- Encloses the toothed-belt pulley at the end of a linear axis and keeps its two bearing covers in line.
- Datum: the pulley's axle, at the middle of the belt.
- Beam: its end face stands 57.5 mm from the axle and its mounting face 61 mm below. Four pins draw the housing against it. Their M6 studs reach 10 mm in, at 11 and 36 mm below the axle, 31 mm either side of the middle.
- Covers: one each side, seated 44 mm from the middle. Each has a round spigot of 96.95 mm, 10 mm long, and four M6 screws at ±50, ±50 mm.
- Pulley: 91 mm over its flanges.
- Belt: 32 mm wide. Both runs leave toward the beam, lying 39.5 to 44 mm from the axle's level.
- Load: at least 2,000 N on the axle, toward the beam. The drive pulls up to 1,000 N, and at the idler end both runs carry it.
- Dusty workshop. 250 a year.

Both covers must share one axis, so a single 97 mm bore runs right through and takes both spigots. The outside is a 115 mm square with 4 mm chamfers, the same along its length. That suits an extruded 6063 bar, cut and milled to 88 mm. Its underside stays 3.5 mm clear of the mounting face.

The bore leaves 9 mm of wall at the thinnest. The covers' spigots press on 97 x 10 mm of it each, so 2,000 N gives 1 MPa. The cover threads sit in the corners, where the metal is thickest.

The belt leaves through two milled slots, 11 x 44 mm with round ends, so the rest of the box stays shut against dust. They are 42 mm deep, which breaks into the bore over their full width, and leave 1.4 mm behind the belt's back. The upper pin threads run out into the bore after about 10 mm, just enough for the studs.

CAD program (build123d, mm):

```python
"""Pulley housing. The axle is z, with the middle of the belt at 0; the beam lies toward +x, and y is up."""

import itertools
from collections import namedtuple
from build123d import *

Holes = namedtuple("Holes", "kind spots out d depth through sink", defaults=(False, 0))
EAST = (1, 0, 0)
UP = (0, 0, 1)
PITCH = {3: 0.5, 4: 0.7, 5: 0.8, 6: 1, 8: 1.25, 10: 1.5, 14: 1.5, 30: 1.5}
TAP_DRILL = {3: 2.5, 4: 3.3, 5: 4.2, 6: 5, 8: 6.8, 14: 12.5, 30: 28.5}
CLEARANCE = {4: 4.5, 5: 5.5, 6: 6.6, 8: 9}
COUNTERBORE = {4: 8, 5: 10, 6: 11, 8: 15}
LEAD_IN = 0.5


def pm(v, about=0):
    return about - v, about + v


def grid(*axes):
    return list(itertools.product(*(a if isinstance(a, (tuple, list)) else (a,) for a in axes)))


SIDE_SLOTS = (25, 50)
CORE_Y = 31
AXLE_Z = 61
BOX, BOX_W, BOX_BORE, BOX_EDGE, CORNER = 115, 88, 97, 4, 50
WINDOW_W, WINDOW_H, WINDOW_AT, WINDOW_DEPTH = 44, 11, 40, 42
TIE_HOLES = Holes("tap", grid(BOX / 2, [z - AXLE_Z for z in SIDE_SLOTS], pm(CORE_Y)), EAST, 6, 13)
HOUSING_HOLES = [Holes("bore", [(0, 0, BOX_W / 2)], UP, BOX_BORE, BOX_W, True), TIE_HOLES,
                 *(Holes("tap", grid(pm(CORNER), pm(CORNER), s * BOX_W / 2), (0, 0, s), 6, 13) for s in (1, -1))]
CUT = Mode.SUBTRACT
BELOW = (Align.CENTER, Align.CENTER, Align.MAX)


def drill(*sets):
    for h in sets:
        with Locations(*(Plane(p, z_dir=h.out) for p in h.spots)):
            Cylinder((CLEARANCE[h.d] if h.kind == "clear" else h.d) / 2, h.depth, align=BELOW, mode=CUT)
            if h.sink:
                Cylinder(COUNTERBORE[h.d] / 2, h.sink, align=BELOW, mode=CUT)
            if h.kind == "tap" and not h.through:
                Cylinder(TAP_DRILL[h.d] / 2, h.depth + 3 * PITCH[h.d], align=BELOW, mode=CUT)
            if h.kind == "ream" and not h.through:
                Cylinder(h.d / 2 - 0.1, h.depth + 1, align=BELOW, mode=CUT)
            if h.kind in ("ream", "bore"):
                Cone(h.d / 2, h.d / 2 + LEAD_IN, LEAD_IN, align=BELOW, mode=CUT)


def housing_section():
    with BuildSketch() as section:
        Rectangle(BOX, BOX)
        chamfer(section.vertices(), BOX_EDGE)
    return section.sketch


with BuildPart() as p:
    extrude(housing_section(), BOX_W / 2, both=True)
    with BuildSketch(Plane.YZ.offset(BOX / 2)):
        with Locations(*grid(pm(WINDOW_AT), 0)):
            SlotOverall(WINDOW_W, WINDOW_H, rotation=90)
    extrude(amount=-WINDOW_DEPTH, mode=CUT)
    drill(*HOUSING_HOLES)

result = p.part
```
